- Half of a rocking drum that holds three planet gears round a sun.
- Datum: axis of a 3 mm turning shaft, angles from level; depth from the middle of a fixed wall 2 mm thick.
- Planets: 10 teeth, module 0.8, bore 2.62, depth 2.9 to 6.5, centred at 8.0 mm/112°, 9.9 mm/260° and 8.0 mm/312°.
- Drum's other half: plate from depth 6.7 to 8.3, 25.4 across, with 2.3 mm holes at the planet centres and a 2.6 mm hole at 8.5 mm/25°. Its hood begins at depth 10.3.
- Output gear: tip radius 10.3, centred at 15.7 mm/187°, in the planets' plane. Its axle block lies beside the wall, 12.8 mm from the shaft's axis.
- Fixed stop at 270°: 2.7 wide, top 12.1 below the axis, out to depth 2.7, just short of the planets. It must end the rock at 14° each way.
- Load: about 8 N on a planet.
- Greased; 100,000 a year, two per product.

The planets turn on this part and the part rocks on a turning shaft, so I mould it in acetal, with its pegs in one piece.

A plate 1.55 mm thick fits between the wall and the planets, 0.15 mm off the wall. Each 2.4 mm peg steps down to 2.2 and enters the other half's plate. It is then held at both ends against the 8 N. One screw boss closes the drum.

The stop sets the notch at the bottom. The stop's half width takes 6.4° at its top, so the notch spans 20.4° to each side of 270° and allows 14° of rock.

On the output side the plate is cut back to 10.4 mm radius, clear of the axle block. The outer rim, 1.4 mm thick, clears the planet tips by 0.3 mm. It ends at 129°, because at full rock it reaches 143° and the output gear begins near 147°.

CAD program (FreeCAD, mm):

```python
"""Planet carrier."""

import FreeCAD as App
import Part
from FreeCAD import Vector
from math import acos, atan2, cos, degrees, dist, radians, sin, sqrt, tan

O = (0, 0)
draft = 0.6
pilot_d = 1.8
pin_run_d = 3.12
fine = 0.8
pinion_z = 10
deck_under = 13
cross_x = 100
cross_z = 28.5
selector_r = 14.4
output_z, output_reach = 26.5, 15.7
output_x = cross_x - sqrt(output_reach**2 - (cross_z - output_z) ** 2)
output_way = degrees(atan2(output_z - cross_z, output_x - cross_x)) % 360
planet_r, outer_planet_r = fine * pinion_z, 9.9
planet_swing = (75.2, 72.6)  # each driving planet stands this far from the output gear in the middle of the rock
drum_stop, stop_w, stop_top = 14, 2.8, 16.4  # the fixed stop ends the drum's rock here, short of the planets' bottoming
bearing_half = 1  # the wall that carries the cross shaft between two drums
planet_s, planet_w, planet_peg_d = bearing_half + 1.9, 3.6, 2.4
carrier_back, carrier_face, drum_face = bearing_half + 0.15, planet_s - 0.2, planet_s + planet_w + 0.2
drum_back, drum_step = drum_face + 1.6, drum_face + 3.6
drum_mouth, drum_screw_r, drum_screw_angle = (129, 232), 8.5, 25


def polar(r, angle, at=O):
    return at[0] + r * cos(radians(angle)), at[1] + r * sin(radians(angle))


def bearing(a, b):
    return degrees(atan2(b[1] - a[1], b[0] - a[0]))


def meet(a, ra, b, rb, hand):
    """The point ra from a and rb from b, left (1) or right (-1) of the line from a to b."""
    d = dist(a, b)
    return polar(ra, bearing(a, b) + hand * degrees(acos((ra**2 + d**2 - rb**2) / (2 * ra * d))), a)


def about(middle, half):
    return middle - half, middle + half


def plate(arcs, z0, z1):
    """A flat plate bounded by arcs (radius, start, end) about the origin, joined by straight lines."""
    points = [[Vector(*polar(r, a), z0) for a in (a0, (a0 + a1) / 2, a1)] for r, a0, a1 in arcs]
    edges = []
    for k, arc in enumerate(points):
        edges.append(Part.Arc(*arc).toShape())
        edges.append(Part.LineSegment(arc[2], points[(k + 1) % len(points)][0]).toShape())
    return Part.Face(Part.Wire(edges)).extrude(Vector(0, 0, z1 - z0))


def drafted_fan(r0, r1, a0, a1, z0, z1):
    """True to size at z0, and drafted toward z1."""
    inset = taper(z1 - z0) / 2
    profile = Part.makePolygon([
        Vector(r0, 0, z0),
        Vector(r0 + inset, 0, z1),
        Vector(r1 - inset, 0, z1),
        Vector(r1, 0, z0),
        Vector(r0, 0, z0),
    ])
    spare = 5  # degrees left at each end for the drafted end faces
    fan = Part.Face(profile).revolve(Vector(0, 0, 0), Vector(0, 0, 1), a1 - a0 + 2 * spare)
    fan.rotate(Vector(0, 0, 0), Vector(0, 0, 1), a0 - spare)
    for angle, side, tilt in ((a0, -5, -draft), (a1, 0, draft)):
        end = Part.makeBox(20, 5, z1 - z0 + 3, Vector(0, side, -1))
        turn = App.Rotation(Vector(0, 0, 1), angle) * App.Rotation(Vector(1, 0, 0), tilt)
        end.Placement = App.Placement(Vector(0, 0, z0), turn)
        fan = fan.cut(end)
    return fan


def taper(length):
    return 2 * abs(length) * tan(radians(draft))


def peg(at, d, root, tip):
    """Drafted round peg, boss or bore, d across at the tip."""
    way = Vector(0, 0, 1 if tip > root else -1)
    return Part.makeCone((d + taper(tip - root)) / 2, d / 2, abs(tip - root), Vector(*at, root), way)


planet_at = {"A": polar(planet_r, output_way - planet_swing[0]), "C": polar(outer_planet_r, output_way + planet_swing[1])}
planet_at["B"] = meet(O, planet_r, planet_at["C"], planet_r, 1)
drum_screw = polar(drum_screw_r, drum_screw_angle)


def make_planet_carrier():
    """Half of a drum: its pegs carry the three planets, the other half is screwed to its boss, and the notch in its plate's edge spans the fixed stop."""
    face, notch = carrier_face, drum_stop + degrees(atan2((stop_w - taper(stop_top - deck_under)) / 2, cross_z - stop_top))
    notch_start, notch_end = about(270, notch)
    part = plate([
        (selector_r, notch_end - 360, drum_mouth[0]),
        (10.4, *drum_mouth),
        (selector_r, drum_mouth[1], notch_start),
        (cross_z - stop_top - 0.3, notch_start, notch_end),
    ], carrier_back, face)
    added = [drafted_fan(selector_r - 1.4, selector_r, notch - 88, drum_mouth[0], face, drum_step - 0.2)]
    for at in planet_at.values():
        added.append(peg(at, planet_peg_d, face, drum_face))
        added.append(Part.makeCylinder((planet_peg_d - 0.2) / 2, drum_back - drum_face, Vector(*at, drum_face)))
    added.append(peg(drum_screw, 4.6, face, drum_face))
    part = part.multiFuse(added).removeSplitter()
    part = part.cut(peg(drum_screw, pilot_d - taper(drum_face - carrier_back) / 2, drum_face, carrier_back))
    part = part.cut(Part.makeCylinder(pin_run_d / 2, face - carrier_back, Vector(*O, carrier_back)))
    return part.removeSplitter()


result = make_planet_carrier()
Part.show(result)
```
